Two posts frame the mast of a driverless vehicle. They join its crossmember and top tie, hold the rear cover, and take the knocks of passing carts. Datum: the post's axis, at its lower end, 3 mm above the deck.
- Top tie: underside at 1,481 mm.
- Crossmember, 50 mm high: meets the inner side from 1,313 mm up.
- Brackets to the lift's upright, 50 mm high: meet the inner side, centred at 42, 612 and 1,182 mm.
- Rear cover: M5 screws on the axis, from behind, at 82, 522, 962 and 1,402 mm.
- A moving carriage passes 23 mm ahead of the axis; the upright's side is 30 mm inward.
- Load: 500 N sideways midway between two brackets.
- 200 a year.

Midway between brackets 570 mm apart, the knock gives 500 x 570 / 4 = 71 N m. A 40 x 40 x 2 mm tube has a section modulus of about 3,500 mm³, so the stress is 20 MPa, far below what S235 takes. A smaller tube would carry it too. I keep 40 mm for the flat faces: the inner one takes the welds of crossmember and brackets, the rear one seats the cover.

The tube reaches 20 mm ahead of its axis, which leaves 3 mm to the carriage. It is stock tube, sawn to 1,481 mm, so the top tie lies flat on its end.

A 2 mm wall is too thin for M5 threads, and the inside can't be reached for nuts. Four 7 mm holes in the rear wall therefore take rivet nuts, set after painting.

The part in CadQuery (millimetres):

```python
"""Mast post."""

import cadquery as cq

DECK_Z = 455
RIVET_NUT_D = 7
MAST_TOP = 1945
POST = 40
TIE_T = 6
FRAME_GAP = 3  # the welded mast frame stands on the uprights by its crossmember, and is this clear of all else
POST_Z, POST_WALL = DECK_Z + FRAME_GAP, 2
POST_L = MAST_TOP - TIE_T - POST_Z
COVER_SCREW_Z = (540, 980, 1420, 1860)


def box_section(w, h, wall, length):
    outside = cq.Workplane("XY").rect(w, h).extrude(length).edges("|Z").fillet(1.5 * wall)
    inside = cq.Workplane("XY").rect(w - 2 * wall, h - 2 * wall).extrude(length).edges("|Z").fillet(wall / 2)
    return outside.cut(inside)


def make_mast_post():
    screw_holes = (
        cq.Workplane("YZ")
        .pushPoints([(0, z - POST_Z) for z in COVER_SCREW_Z])
        .circle(RIVET_NUT_D / 2)
        .extrude(-POST)
    )
    return box_section(POST, POST, POST_WALL, POST_L).cut(screw_holes)


result = make_mast_post()
```
